A delivery robot's navigation computer and a circuit board have to ride together on rubber mounts in the base, and be fitted there as one unit.

- Datum: the middle of the unit, x across the robot, y along it.
- Rubber mounts: four, 15 mm high and 15 mm across, with M4 threads on top at x ±136, y ±42. They stand on a flat steel plate.
- Computer: 116 x 96 x 42 mm, 0.62 kg, middle at x -68. It has M3 threads underneath, 90 x 70 mm apart.
- Board: 130 x 70 mm, middle at x 62. It has six M3 fixing points: the corners of a 120 x 60 mm rectangle and the middles of its long sides. It needs at least 5 mm of air below.
- Nothing may touch the steel plate when the mounts give by 2 mm.
- Dry, closed space; 150 a year.

Computer and board side by side fill 253 mm, and the mounts stand just outside them, so the tray comes out at 290 x 112 mm. I cut it by laser from 2 mm 5052 and fold it. At 150 a year that needs no tool, and the bare aluminium is fine in a dry space.

A flat sheet on four corner mounts would bounce between them under the computer's weight. Both long edges are therefore folded down to make a channel 13 mm high. The mounts hold its top face 17 mm above the steel plate, so the flanges end 4 mm clear of it, twice what the mounts may give.

The holes follow the units. Four of 4.5 mm take the mounts' screws from above. Four of 3.4 mm let the computer be screwed on from below, before the tray goes in. Six of 4.2 mm take pressed-in standoffs that hold the board 8 mm above the sheet. The whole unit is built on the bench, and then needs only four screws.

The model, in build123d:

```python
"""Electronics tray."""

from build123d import *

SIDES = (-1, 1)
PASS = {3: 3.4, 4: 4.5, 5: 5.5, 6: 6.6, 8: 9}  # clearance holes
STANDOFF_HOLE = 4.2
BRACKET_T = 2
IO_HOLES = (120, 60)
DAMPER_GRID = (272, 84)
COMPUTER_X = -68
COMPUTER_SCREWS = (90, 70)
BASE_BOARD_X = 62
UP = (0, 0, 1)
DOWN = (0, 0, -1)
STANDING = (Align.CENTER, Align.CENTER, Align.MIN)
CUT = Mode.SUBTRACT


def at(point, way=UP, across=None):
    """A place whose z points along way."""
    return Location(Plane(point, x_dir=across, z_dir=way))


def grid(x, y, z=0):
    return [(i * x / 2, j * y / 2, z) for i in SIDES for j in SIDES]


def board_screws(pattern, z=0):
    """One at each corner, and one in the middle of each long edge."""
    return grid(*pattern, z) + [(0, s * pattern[1] / 2, z) for s in SIDES]


def pegs(points, d, length, way=UP, mode=Mode.ADD):
    with Locations(*[at(p, way) for p in points]):
        Cylinder(d / 2, length, align=STANDING, mode=mode)


def holes(points, d, depth, way=DOWN):
    pegs(points, d, depth, way, CUT)


def folded(plane, points, t, r=None):
    """Section of a bent sheet: the points follow one face, the metal lies to their left, r is the inside radius."""
    points, r = [Vector(p) for p in points], r or t
    ways = [(b - a).normalized() for a, b in zip(points, points[1:])]
    left = [Vector(-w.Y, w.X) for w in ways]
    mitres = [left[0], *((a + b) / (1 + a.dot(b)) for a, b in zip(left, left[1:])), left[-1]]
    others = [p + m * t for p, m in zip(points, mitres)]
    with BuildSketch(plane) as sketch:
        Polygon(*points, *others[::-1], align=None)
        for p, q, a, b in zip(points[1:], others[1:], ways, ways[1:]):
            outside, inside = (p, q) if a.cross(b).Z > 0 else (q, p)
            fillet(sketch.vertices().sort_by_distance(outside)[0], r + t)
            fillet(sketch.vertices().sort_by_distance(inside)[0], r)
    return sketch.sketch


w = DAMPER_GRID[1] / 2 + 14
with BuildPart() as tray:
    extrude(folded(Plane.YZ, [(w, -13), (w, 0), (-w, 0), (-w, -13)], BRACKET_T), DAMPER_GRID[0] / 2 + 9, both=True)
    holes(grid(*DAMPER_GRID), PASS[4], BRACKET_T)
    holes([(COMPUTER_X + x, y, 0) for x, y, _ in grid(*COMPUTER_SCREWS)], PASS[3], BRACKET_T)
    holes([(BASE_BOARD_X + x, y, 0) for x, y, _ in board_screws(IO_HOLES)], STANDOFF_HOLE, BRACKET_T)

result = tray.part
```
